- Clamps a felt wiper that sweeps grit off a flat rail ahead of a machine's wheel.
- The felt is 36 mm wide, 52 mm high and 8 mm thick, and its lower edge rubs on the rail.
- Two M4 screws, 20 mm apart and 42 mm above the rail, pass through plate and felt into the flat wall behind.
- The plate must never touch the rail, even when the felt has worn by a few millimetres and been reset.
- A toothed rack stands 21.6 mm to one side of the felt's middle.
- On the same side, at each end of the machine's travel, a round rubber buffer 40 mm across and 40 mm long meets the wall. Its middle is 39 mm from the felt's middle and 45 mm above the rail.
- Dust, sparks and a little oil.
- Needed: 160 a year.

Felt held only by two screw heads would fold back at its lower edge. A plate over nearly its whole face spreads the clamping and backs the felt down to 6 mm above the rail. Those 6 mm stay free to flex, and they keep steel off the ground rail as the felt wears.

The plate is as wide as the felt, 36 mm, so it stays 3.6 mm clear of the rack. The buffer passes only 1 mm from its edge, and swells against it once squeezed by about 4 mm. The edges as drawn are square and could cut the rubber, so both long edges must be rounded by 0.5 mm before the plate is fitted. It reaches the felt's top edge at 52.

Galvanised sheet, 2 mm thick, is laser-cut flat, with no fold and no painting. Two 4.5 mm holes suit the M4 screws, and the corners are rounded to 3 mm for the hands that change the felt.

CAD program (build123d, mm):

```python
"""Wiper plate, drawn lying flat: y is the height above the rail, and x = 0 is the felt's middle."""

from functools import cache
from build123d import *

def both(size, middle=0):
    return [middle - size, middle + size]


def grid(xs, ys, zs):
    return [(x, y, z) for x in xs for y in ys for z in zs]


UP = (0, 0, 1)
DOWN = (0, 0, -1)
RIGHT = (1, 0, 0)
LOW = (Align.CENTER, Align.CENTER, Align.MIN)
CLEAR = {3: 3.4, 4: 4.5, 5: 5.5, 6: 6.6, 8: 9, 10: 11, 12: 13.5}
WIPER_W = 36
WIPER_H = 52
WIPER_PLATE_T = 2
WIPER_LIP = 6
WIPER_SCREWS = both(10)
WIPER_SCREW_Z = 42


def at(x=0, y=0, z=0, way=UP):
    """A place whose z axis points along way; where that is level, its y axis points up."""
    side = RIGHT if way in (UP, DOWN) else Vector(UP).cross(Vector(way))
    return Plane((x, y, z), side, way).location


def each(spots, way=UP, on=Location()):
    return [on * at(*spot, way) for spot in spots]


def boss(spots, way, d, length, mode=Mode.ADD):
    with Locations(*each(spots, way)):
        Cylinder(d / 2, length, align=LOW, mode=mode)


def drill(spots, way, d, depth):
    boss(spots, way, d, depth, Mode.SUBTRACT)


def outline(points, plane=Plane.XY, radius=0):
    with BuildSketch(plane) as shape:
        Polygon(*points, align=None)
        if radius:
            fillet(shape.vertices(), radius)
    return shape.sketch


def rounded(xs, ys, radius, plane=Plane.XY):
    return outline([(xs[0], ys[0]), (xs[1], ys[0]), (xs[1], ys[1]), (xs[0], ys[1])], plane, radius)


WIPER_SPOTS = grid(WIPER_SCREWS, [WIPER_SCREW_Z], [0])


@cache
def make_wiper_plate():
    with BuildPart() as piece:
        extrude(rounded(both(WIPER_W / 2), (WIPER_LIP, WIPER_H), 3), WIPER_PLATE_T)
        drill(WIPER_SPOTS, UP, CLEAR[4], WIPER_PLATE_T)
    return piece.part


result = make_wiper_plate()
```
